Six covers a year are needed to keep spray off the wiring on two of a quadcopter's arms. Datum: aircraft centre, x along the arm, z = 0 on its flat top, sizes in mm.

- The arm is 26 wide and 8 thick. Nothing may be drilled into it for this part.
- Under the cover: a speed controller 40 x 19 x 8 at x = 163, and leads up to 10 high along the arm.
- Three 2 mm motor leads leave at the outer end, up to 4 high. The motor, 37 across, turns about x = 226.
- The inner end meets two upright faces, both at 45 degrees to the arm. One lies 41 from the centre, on the −y side; the other 23, on the +y side. The 2 mm plate under them lies on the arm too, and reaches 42 and 26 from the centre.
- Two thin supply leads with plugs leave toward +y near x = 66.
- Propeller blades sweep over the arm, their lower edges about 28 above it.
- It has to come off in the field with a pair of cutters.

With no holes allowed in the arm, two cable ties hold the cover down, and cutters free it. They are 3.6 mm wide and sit at x = 92 and 172, in flat seats 4.2 mm wide that stop them from sliding.

I print it from PA12 powder as a long open-bottomed hood with a 1.6 mm wall, thinned to about 1.1 mm under the ties. It is 26 to 28 mm wide and at most 19 mm high, at least 9 mm below the blades. Inside there is at least 2 mm beside the controller.

The inner end is cut by two planes, 42.6 and 27.5 mm from the centre, so it nests into the corner with clearance to both faces, and with 0.6 and 1.5 mm to the plate under them. The outer end closes at x = 199, 8.5 mm short of the motor, with an opening 10 mm wide and 6 mm high for its leads. On the +y side a half ellipse, 8.5 mm high, passes the supply leads and their plugs. The other side has a 2 mm notch at x = 114.

CAD program (CadQuery, mm):

```python
"""Mirrored arm cover."""

import cadquery as cq

ARM_W = 26
COVER_ROWS = [(44, 13, 17), (62, 13.5, 19), (78, 13.5, 18), (92, 13.2, 15.4), (108, 13.5, 17), (128, 14, 18.5), (152, 13.6, 18), (172, 13.2, 15.4), (186, 13.3, 16.5), (199, 13.5, 18)]
COVER_WALL, COVER_EDGE, COVER_MITRE = 1.2, 2.5, (42.6, 27.5)
COVER_ARCH, ANTENNA_NOTCH = (66, 25, 8.5), (114, 2, 2.5)  # station, width, height
TIES = (92, 172)
TIE_W = 3.6
TIE_H = 15


def arch(half, top, bottom, edge):
    points = [(-half, bottom), (half, bottom), (half, top), (-half, top)]
    shape = cq.Sketch().face(cq.Wire.makePolygon([cq.Vector(*p) for p in points], close=True)).clean()
    for corner in (">X and >Y", "<X and >Y"):
        shape = shape.reset().vertices(corner).fillet(edge).clean()
    return shape.reset()


def loft(rows):
    """A loft along x through (station, arch) pairs."""
    wires = [
        section.faces().val().moved(cq.Plane.named("YZ", (r, 0, 0)).location).outerWire()
        for r, section in rows
    ]
    return cq.Workplane(obj=cq.Solid.makeLoft(wires))


hand = -1

end = COVER_ROWS[-1][0]
cover = loft([(r, arch(half, high, 0, COVER_EDGE)) for r, half, high in COVER_ROWS])
cover = cover.cut(
    loft([
        (min(r, end - COVER_WALL), arch(half - COVER_WALL - 0.4, high - COVER_WALL - 0.4, -1, COVER_EDGE - 1))
        for r, half, high in COVER_ROWS
    ])
)

for r in TIES:  # flat seats for the cable ties
    plane = cq.Workplane("YZ", origin=(r, 0, 0))
    seat = plane.placeSketch(arch(ARM_W / 2, TIE_H, -1, COVER_EDGE)).extrude(TIE_W, both=True)
    around = (
        cq.Workplane("YZ", origin=(r, 0, 0))
        .rect(2 * ARM_W, 4 * TIE_H)
        .extrude(TIE_W / 2 + 0.3, both=True)
        .cut(seat)
    )
    cover = cover.cut(around)

# the motor's leads
cover = cover.cut(
    cq.Workplane("YZ", origin=(end, 0, 0)).placeSketch(arch(5, 6, -1, 2)).extrude(4, both=True)
)

# the avionics supply's leads and their plugs
station, width, height = COVER_ARCH
cover = cover.cut(
    cq.Workplane("XZ").center(station, 0).ellipse(width / 2, height).extrude(ARM_W)
)

cover = cover.cut(
    cq.Workplane("XY")
    .box(ANTENNA_NOTCH[1], 4 * COVER_WALL, ANTENNA_NOTCH[2], centered=(True, True, False))
    .translate((ANTENNA_NOTCH[0], ARM_W / 2, 0))
)

for distance, angle in zip(COVER_MITRE, (-45, 45)):  # mitred against the two upright faces
    cover = cover.cut(
        cq.Workplane("XY")
        .box(distance, 2 * end, end, centered=(False, True, True))
        .rotate((0, 0, 0), (0, 0, 1), angle)
    )

if hand < 0:
    cover = cover.mirror("XZ")

result = cover
```
